At the bottom of a robot's hollow base reducer, oil has to stay in while six cables come up through the middle. We need the piece that closes that end and holds the foot of the cable tube.

Datum is the reducer output's underside, z upward. The output has a 72 mm bore, 11 mm deep, with a 0.6 mm lead-in, and four M5 threads on an 84 mm circle. The tube comes down the axis: 51.9 mm outside, 44 mm inside, ending at z = −1, with its own O-ring centred at z = 2.5 that wants a 52 mm bore. Heads of larger bolts stand round the outside and leave a 105 mm circle free. Inside the output, round the tube, spins the reducer's fast hollow input; its lower end, 68 mm across, reaches down to z = 8, and nothing may touch it.

Output, tube and this piece turn together, ±180°, while greased cables rub and twist at the mouth. Loads are small. 1,500 a year.

Cables rubbing at the mouth decide the material. Acetal is smooth, shrugs off oil and grease, and will not cut a sheath. The bore is 44 mm like the tube's, and its lower edge is rounded to 4 mm.

The disc is 96 mm across and 6 mm thick, inside the ring of bolt heads, with four 5.5 mm holes. A pilot of 71.96 mm rises 6 mm into the output, and ends 2 mm short of the spinning input. Its groove takes a 2 mm O-ring and squeezes it by a fifth. From above, a 52 mm bore goes down to z = −1, where a ledge carries the end of the tube. A 0.6 mm chamfer leads the tube's ring in.

Both joints are static, so nothing runs on a seal. The piece is turned from rod from both sides, then drilled.

The part in build123d (millimetres):

```python
"""Tube flange."""

import math
from typing import NamedTuple
from build123d import *

class Holes(NamedTuple):
    """Like holes, one under each plane. thread: tapped so deep; sink: a counterbore (d, height) above the plane."""
    at: list
    d: float
    depth: float
    thread: float = 0
    pitch: float = 0
    sink: tuple = ()
    ream: bool = False
    point: float = 140


class Undercut(NamedTuple):
    """A circlip's groove in a bore, `width` under its plane."""
    at: Plane
    bore: float
    d: float
    width: float


class Flat(NamedTuple):
    """A faced area: all that stands up to `over` above the plane is taken off."""
    at: Plane
    width: float
    length: float
    over: float = 7


def facing(normal, x_dir):
    return lambda x=0, y=0, z=0: Plane((x, y, z), x_dir, normal)


down = facing((0, 0, -1), (1, 0, 0))


def polar(radius, angle, about=(0, 0)):
    return about[0] + radius * math.cos(math.radians(angle)), about[1] + radius * math.sin(math.radians(angle))


def spots(plane, points):
    return [Plane(plane.from_local_coords((u, v, 0)), plane.x_dir, plane.z_dir) for u, v in points]


def circle_of(plane, radius, count, start=0):
    return spots(plane, [polar(radius, start + 360 * k / count) for k in range(count)])


def corners(u, v, about=(0, 0)):
    return [(about[0] + i * u, about[1] + j * v) for i, j in ((1, 1), (-1, 1), (-1, -1), (1, -1))]


CLEAR = {3: 3.4, 4: 4.5, 5: 5.5, 6: 6.6, 8: 9, 10: 11, 12: 13.5}
LEAD = 0.6  # lead-in of bores
PILOT_PLAY = 0.04
RING_DEPTH = 3  # of the O-ring on a pilot, from its shoulder


def bolt_circle(plane, bolts):
    return circle_of(plane, bolts[0], bolts[1], 180 / bolts[1])


def ring_groove(pilot, z):
    """Radius, from and to of the groove for a 2 mm cord, squeezed by a fifth."""
    return pilot / 2 - 1.6, z - 1.4, z + 1.4


CABLE_TUBE_SEAT = (52, 8)
CABLE_TUBE_BORE = 44
TUBE_FLANGE_D, TUBE_FLANGE_T, TUBE_FLANGE_PILOT, TUBE_FLANGE_BOLTS = 96, 6, 72, (42, 4, 5)
TUBE_END_R = CABLE_TUBE_SEAT[0] / 2
TUBE_FLANGE = [(CABLE_TUBE_BORE / 2, -TUBE_FLANGE_T, 4), (TUBE_FLANGE_D / 2, -TUBE_FLANGE_T, -0.5), (TUBE_FLANGE_D / 2, 0), ((TUBE_FLANGE_PILOT - PILOT_PLAY) / 2, 0), ((TUBE_FLANGE_PILOT - PILOT_PLAY) / 2, 2 * RING_DEPTH, -0.5),
               (TUBE_END_R, 2 * RING_DEPTH, -LEAD), (TUBE_END_R, -1), (CABLE_TUBE_BORE / 2, -1)]
TUBE_FLANGE_HOLES = Holes(bolt_circle(down(z=-TUBE_FLANGE_T), TUBE_FLANGE_BOLTS), CLEAR[5], TUBE_FLANGE_T + 1)
TUBE_FLANGE_GROOVE = ring_groove(TUBE_FLANGE_PILOT, RING_DEPTH)


def corner_runs(points):
    """Each corner of a closed outline as one point, two for a chamfer or three for a radius."""
    runs = []
    for before, here, after in zip([points[-1], *points[:-1]], points, [*points[1:], points[0]]):
        corner, size = Vector(*here[:2]), here[2] if len(here) > 2 else 0
        back, on = (Vector(*before[:2]) - corner).normalized(), (Vector(*after[:2]) - corner).normalized()
        if size > 0:
            half = math.radians(back.get_angle(on)) / 2
            leg = size / math.tan(half)
            runs.append([corner + back * leg, corner + (back + on).normalized() * (size / math.sin(half) - size), corner + on * leg])
        else:
            runs.append([corner - back * size, corner - on * size] if size else [corner])
    return runs


def outline(points):
    runs, edges = corner_runs(points), []
    for run, following in zip(runs, [*runs[1:], runs[0]]):
        if len(run) > 1:
            edges.append(Edge.make_three_point_arc(*run) if len(run) == 3 else Edge.make_line(*run))
        if (following[0] - run[-1]).length > 1e-6:
            edges.append(Edge.make_line(run[-1], following[0]))
    face = Face(Wire(edges))
    return face if face.normal_at().Z > 0 else -face


def oblong(width, length, radius, about=(0, 0)):
    return [(*p, radius) for p in corners(width / 2, length / 2, about)]


def turned(profile, plane=Plane.XY):
    return plane * Solid.revolve(Plane.XZ * outline(profile), 360, Axis.Z)


def tube(bore_d, outside, start, end):
    return turned([(bore_d / 2, start), (outside / 2, start), (outside / 2, end), (bore_d / 2, end)])


def groove(radius, start, end):
    add(tube(2 * radius, 2 * radius + 8, start, end), mode=Mode.SUBTRACT)


def drill_size(holes):
    """Diameter and depth of the drill: under size and deeper for a reamer, the core size for a tap."""
    return (round(holes.d - 0.2, 1), holes.depth + 1) if holes.ream else (round(holes.d - holes.pitch + 0.001, 1), holes.depth)


def machine(*cuts):
    """Cuts holes, pockets and flats into the part that is being built."""
    for cut in cuts:
        if isinstance(cut, Holes):
            d, depth = drill_size(cut)
            full = cut.thread or (cut.depth if cut.ream else 0)
            wall = [(0, -depth - d / 2 / math.tan(math.radians(cut.point / 2))), (d / 2, -depth), *([(d / 2, -full), (cut.d / 2, -full)] if full else [])]
            mouth = [(cut.d / 2, 0), (cut.sink[0] / 2, 0), (cut.sink[0] / 2, cut.sink[1]), (0, cut.sink[1])] if cut.sink else [(cut.d / 2, 0.2), (0, 0.2)]
            add([turned(wall + mouth, plane) for plane in cut.at], mode=Mode.SUBTRACT)
        elif isinstance(cut, Undercut):
            add(cut.at * tube(cut.bore - 1, cut.d, -cut.width, 0), mode=Mode.SUBTRACT)
        elif isinstance(cut, Flat):
            extrude(cut.at * outline(corners(cut.width / 2, cut.length / 2)), cut.over, mode=Mode.SUBTRACT)
        elif cut.width == cut.length == 2 * cut.radius:
            r, inner = cut.radius, cut.island[2] if cut.island else 0
            mouth = [(r, -cut.lead), (r + cut.lead, 0)] if cut.lead else [(r, cut.over)]
            add(turned([(inner, -cut.depth), (r, -cut.depth), *mouth, (inner, cut.over)], cut.at), mode=Mode.SUBTRACT)
        else:
            floor = outline(oblong(cut.width, cut.length, cut.radius))
            floor = Face(floor.outer_wire(), [outline(oblong(*cut.island)).outer_wire()]) if cut.island else floor
            extrude(cut.at.offset(-cut.depth) * floor, cut.depth + cut.over, dir=cut.at.z_dir, mode=Mode.SUBTRACT)


with BuildPart() as flange:
    add(turned(TUBE_FLANGE))
    groove(*TUBE_FLANGE_GROOVE)
    machine(TUBE_FLANGE_HOLES)

result = flange.part
```
